Two a year, one for each end of an underwater vehicle's main hull: the part keeps the end cap from moving outward and sets which way round the cap sits. All sizes are from the hull's axis, seen from outside. The cap is 167 mm across and flush with the side panel's face; it has M4 threads at 79 mm radius and 60, 120, 210, 270 and 330 degrees, and cable plugs out to 67 mm radius. The panel has twelve M4 threads at 100 mm radius, at 18, 36 and 54 degrees from the horizontal in each quadrant; its lower edge is 115 mm below the axis, and 7 mm screw heads stand 68 mm to each side, 100 mm down. Sun on a sealed hull can push the cap out with 250 N.

A flat ring does the whole job, so it is profile cut from 5 mm aluminium, tumbled and anodised for the pool.

The 150 mm bore overlaps the 167 mm cap by 8.5 mm all round and still clears the plugs by 8 mm. The outside radius is 116 mm. A full circle would hang below the panel's edge, so flats cut it at 104 mm above and below, and it also clears the nearby screw heads.

Twelve 4.8 mm holes share the push at 250 / 12 = 21 N each. The cap's five screws sit so close to the bore that closed holes would leave a rim of 1.6 mm. They are open slots instead.

The five-slot pattern fits the cap in one position only. The twelve panel holes also match after half a turn, so the fitter must still watch which way up the ring goes.

CAD program (FreeCAD, mm):

```python
"""Hull retainer."""

import math
import FreeCAD as App
import Part
from FreeCAD import Vector

RING_R, RING_FLAT, RING_BORE, RING_T, RING_SCREW_R, RING_ANGLES = 116, 104, 150, 5, 100, (18, 36, 54)
RING_HOLE, RIM_SCREW_R, RIM_ANGLES = 4.8, 79, (60, 120, 210, 270, 330)  # each cap is screwed to its ring, which it fits one way only
SIDES = (-1, 1)
Z = Vector(0, 0, 1)


def polar(r, angle):
    return r * math.cos(math.radians(angle)), r * math.sin(math.radians(angle))


RING_SCREWS = [(i * u, j * v) for i in SIDES for j in SIDES for u, v in (polar(RING_SCREW_R, a) for a in RING_ANGLES)]


def rim_slot():
    r = RING_HOLE / 2
    inner = RING_BORE - RIM_SCREW_R
    a, b = Vector(inner, -r, 0), Vector(RIM_SCREW_R, -r, 0)
    c, d = Vector(RIM_SCREW_R, r, 0), Vector(inner, r, 0)
    edges = [
        Part.LineSegment(a, b).toShape(),
        Part.Arc(b, Vector(RIM_SCREW_R + r, 0, 0), c).toShape(),
        Part.LineSegment(c, d).toShape(),
        Part.LineSegment(d, a).toShape(),
    ]
    return Part.Face(Part.Wire(edges)).extrude(Z * RING_T)


ring = Part.makeCylinder(RING_R, RING_T).cut(Part.makeCylinder(RING_BORE / 2, RING_T))
ring.rotate(Vector(0, 0, 0), Z, -90)  # the seams fall in a flat and a rim slot
ring = ring.common(Part.makeBox(2 * RING_R + 2, 2 * RING_FLAT, RING_T, Vector(-RING_R - 1, -RING_FLAT, 0)))

slot = rim_slot()
cutters = [slot.rotated(Vector(0, 0, 0), Z, a) for a in RIM_ANGLES]
cutters += [Part.makeCylinder(RING_HOLE / 2, RING_T, Vector(x, y, 0)) for x, y in RING_SCREWS]
ring = ring.cut(cutters).removeSplitter()

result = ring
Part.show(result)
```
